Under a blimp hangs a thin-walled tray with the camera's electronics, and this part covers the tray and carries it. The tray's rim is 203 x 64 mm with 14 mm corners and reaches 76 mm ahead of the pan axis; its posts for 2.9 mm tapping screws stand at 68 mm ahead, 24 mm to each side, at 40 mm behind, 28 mm to each side, and at 119 mm behind, 24 mm to each side. Above, a 42 mm neck centred on the pan axis takes three such screws from below, evenly spaced at 17.2 mm radius with one straight behind the axis, and a bundle of wires comes down its middle. The load is about 4 N, and sag would disturb the picture.

Everything below hangs from three screws close together, so the lid has to be a stiff plate and not just a cover. Phenolic laminate is several times stiffer than printed plastic and cheaper than carbon sheet. The part is flat, so a router cuts it complete; a laser would char the edges and drive off harmful fumes.

I check 2 mm with the whole 4 N on the front pair of posts. At the neck's forward screws the moment is 4 N x 59 mm = 240 N mm. About 39 mm of the width is left there between the holes, which gives 9 MPa, far below the laminate's strength. Sag asks more of the plate: at 7 GPa and the full 64 mm of width, the front posts sink by 4 N x (59 mm)^3 / (3 x 7000 MPa x 43 mm^4) = 0.9 mm. The posts behind take part of the load, so the true sag is smaller, and since it is steady, the camera's levelling motors take out the lean.

The outline follows the tray's rim. A 25 mm hole passes the wires and still leaves 3 mm to the neck's screw holes. All nine screw holes are 3.4 mm. The lid goes onto the neck first, from below, and the tray is then screwed on from above.

CAD program (CadQuery, mm):

```python
"""Carrier lid."""

import math
import cadquery as cq

STEM_SCREW_R = 17.2
LID_T = 2
CARRIER_FRONT = -76
CARRIER_REAR = 127
CARRIER_HALF = 32
CARRIER_CORNER = 14
LID_SCREWS = [(x, side * y) for x, y in ((-68, 24), (40, 28), (119, 24)) for side in (-1, 1)]
CLEAR_3 = 3.4


def sin(a):
    return math.sin(math.radians(a))


def cos(a):
    return math.cos(math.radians(a))


def ring_of(radius, count, start=0):
    return [(radius * cos(start + 360 * k / count), radius * sin(start + 360 * k / count)) for k in range(count)]


STEM_SCREWS = ring_of(STEM_SCREW_R, 3)

lid = (
    cq.Workplane("XY")
    .center((CARRIER_FRONT + CARRIER_REAR) / 2, 0)
    .rect(CARRIER_REAR - CARRIER_FRONT, 2 * CARRIER_HALF)
    .extrude(LID_T)
    .edges("|Z")
    .fillet(CARRIER_CORNER)
)

holes = (
    cq.Workplane("XY")
    .circle(12.5)
    .extrude(LID_T)
    .pushPoints(LID_SCREWS + STEM_SCREWS)
    .circle(CLEAR_3 / 2)
    .extrude(LID_T)
)

result = lid.cut(holes)
```
